The awning's controls sit indoors, on a hollow wall of the vehicle, and need a panel to hold them. It carries three rocker switches, each with a 25 x 31 mm flange and an opening of 22 x 28.5 mm, and two fuse holders with 16 mm flanges in 12.7 mm holes. All of them snap in from the front, and their catches grip 2 mm behind the flange. Behind the panel they reach up to 32 mm into an opening in the wall. Keep it within 220 x 70 mm and no more than 10 mm proud. People will press it thousands of times, often without looking. We build 4,000 a year.

Snap-in parts decide the thickness: their catches need a 2 mm edge, so the plate is a 2 mm ASA shell, moulded open at the back.

The five units stand in one row, 32 mm apart, switches first and then fuses. That leaves 7 mm between the switches' flanges, so a finger finds one at a time. The openings are 22 x 28.7 mm for the switches and 12.7 mm for the fuse holders.

The row makes the plate 192 x 56 mm. It stands 6 mm proud, with sides that lean in by 10 degrees and a 3 mm rounded edge, which also lets it leave the mould easily.

A screw at each end, 87 mm from the middle, passes through a post that reaches back to the wall. The screw then clamps the post and doesn't bend the hollow shell.

The model, in OpenSCAD:

```openscad
// Switch plate.

$fn = 96;

SWITCH_PITCH = 32;
SWITCH_CUT = [22, 28.5];
SWITCH_PLATE = [192, 56, 6];
SWITCH_SCREW = 87;
FUSE_D = 12.7;
PANEL_HOLES = [for (i = [0:4]) [(i - 2) * SWITCH_PITCH, 0]];  // power, run, light, and the fuses of light and motor

width = SWITCH_PLATE[0];
height = SWITCH_PLATE[1];
deep = SWITCH_PLATE[2];
corner_r = 8;
taper = 10;
edge_r = 3;
wall = 2;
arc_steps = 16;
eps = 0.01;

module screws() {
    for (x = [-SWITCH_SCREW, SWITCH_SCREW])
        translate([x, 0, 0]) children();
}

module posts() {
    screws() cylinder(h = deep - 1, r1 = 3.6, r2 = 3.8);
}

module screw_holes() {
    screws() translate([0, 0, -eps]) cylinder(h = deep + 2 * eps, r1 = 2, r2 = 1.9);
}

module switch_holes() {
    for (i = [0:2])
        translate([PANEL_HOLES[i][0], PANEL_HOLES[i][1], deep / 2])
            cube([SWITCH_CUT[0], SWITCH_CUT[1] + 0.2, deep + 2 * eps], center = true);
}

module fuse_holes() {
    for (i = [3:4])
        translate([PANEL_HOLES[i][0], PANEL_HOLES[i][1], -eps])
            cylinder(h = deep + 2 * eps, d = FUSE_D);
}

// Tapered block with a rounded top edge; inset moves its walls and top inwards,
// below extends it under z = 0.
module body(inset = 0, below = 0) {
    r = edge_r - inset;
    arc_x = corner_r - (deep - edge_r) * tan(taper) - edge_r / cos(taper);
    arc_z = deep - edge_r;
    profile = concat(
        [[0, -below],
         [corner_r - inset / cos(taper) + below * tan(taper), -below]],
        [for (i = [0:arc_steps])
            let (a = taper + (90 - taper) * i / arc_steps)
            [arc_x + r * cos(a), arc_z + r * sin(a)]],
        [[0, deep - inset]]
    );
    hull()
        for (x = [-1, 1], y = [-1, 1])
            translate([x * (width / 2 - corner_r), y * (height / 2 - corner_r), 0])
                rotate_extrude() polygon(profile);
}

module plate() {
    difference() {
        union() {
            difference() {
                body();
                body(inset = wall, below = eps);
            }
            posts();
        }
        screw_holes();
        switch_holes();
        fuse_holes();
    }
}

plate();
```
